24,000 a year of the piece that stops a robot joint when its power goes.

It slides in a blind 7.00 mm guide in an aluminium plate. Take the guide's upper rim as zero: the 7.00 bore ends 7.7 below, and the floor is 8.2 below. With power on, a solenoid's 2 mm rod, flat over 1.4 mm, holds the piece down flush with the rim; the rod stands 2.4 mm off the guide's axis. It starts down with 2.1 N, or 1.2 N when the coil is hot. With power off, a spring lifts the piece by 2.5 mm. The spring is 4 mm across and stands on the floor; it gives 1.0 N when pressed to 5.2 mm and 0.6 N at 7.7 mm.

Hardened steel arms, 1.5 mm thick, sweep past from 0.5 above the rim and strike the raised piece from the side with up to 1,070 N. It must never stick.

The spring needs more length than the guide leaves below the piece, so it goes inside. A pocket 4.4 across and 4.5 deep opens downward and leaves the spring 5.2 mm at its shortest. The piece is 7.5 long, which leaves a solid 3 mm at the top. The raised part is 2.5 mm, so the blow and the section at the rim both lie in solid steel: 1,070 × 1.25 mm on a 6.94 round gives 41 MPa.

Contact with hardened arms is harsher than bending, so it is 16MnCr5, case hardened: a hard skin over a tough core.

The rod pushes 2.4 mm off centre. The spring pushes back with 0.6 N as the piece starts down. With at least 4.7 mm in the guide and the coil hot, it sticks at a friction above (1 − 0.6 / 1.2) × 4.7 / (2 × 2.4) = 0.49. Dry steel on aluminium can reach 0.6, so the bare piece as drawn can stick: before it is made, the drawing must call for molybdenum disulphide rubbed into the ground side, which keeps friction to 0.2 or less and takes next to nothing of the play. The top edge is broken by only 0.2, so the rod still lands on the flat.

A short cup like this is cold headed with its pocket at this volume, then ground to 6.94 for 0.06 of play.

The model, in build123d:

```python
"""Brake pin."""

import math
from functools import cache
from build123d import *

BREAK = 0.3  # broken edge
STAR_LIFT = 4
STAR_CLEAR = 0.5
PIN_GUIDE = 7
PIN_LENGTH = 7.5
PIN_EDGE = 0.2
PIN_POCKET, PIN_POCKET_DEPTH = 4.4, 4.5  # for its spring
PLATE_RIM = STAR_LIFT - STAR_CLEAR
PIN, PIN_FOOT = PIN_GUIDE - 0.06, PLATE_RIM - PIN_LENGTH


def broken(profile):
    """A turned profile of (diameter, z) corners; a third number is the chamfer of that corner."""
    points = []
    for before, corner, after in zip(profile[-1:] + profile[:-1], profile, profile[1:] + profile[:1]):
        for other in (before, after) if len(corner) > 2 else ():
            share = corner[2] / math.hypot((other[0] - corner[0]) / 2, other[1] - corner[1])
            points.append((corner[0] + (other[0] - corner[0]) * share, corner[1] + (other[1] - corner[1]) * share))
        if len(corner) == 2:
            points.append(corner)
    return points


def revolved(profile, mode=Mode.ADD, at=Location()):
    """Revolves a profile about the z axis of a frame."""
    with BuildSketch(Plane(at * Location(Plane.XZ))) as section:
        Polygon(*[(d / 2, z) for d, z in broken(profile)], align=None)
    revolve(section.sketch, at.z_axis, mode=mode)


def turned(profile):
    with BuildPart() as piece:
        revolved(profile)
    return piece.part


def brake_pin_profile():
    """Heights run from the plate's top face, 3.5 below the guide's rim; drawn pushed down under the arms. The solenoid's rod only bears on it: whatever fails above, its own spring lifts it into their path."""
    roof = PIN_FOOT + PIN_POCKET_DEPTH
    return [(0, roof), (PIN_POCKET, roof, 0.2), (PIN_POCKET, PIN_FOOT, 0.2), (PIN, PIN_FOOT, BREAK), (PIN, PLATE_RIM, PIN_EDGE), (0, PLATE_RIM)]


@cache
def make_brake_pin():
    return turned(brake_pin_profile())


result = make_brake_pin()
```
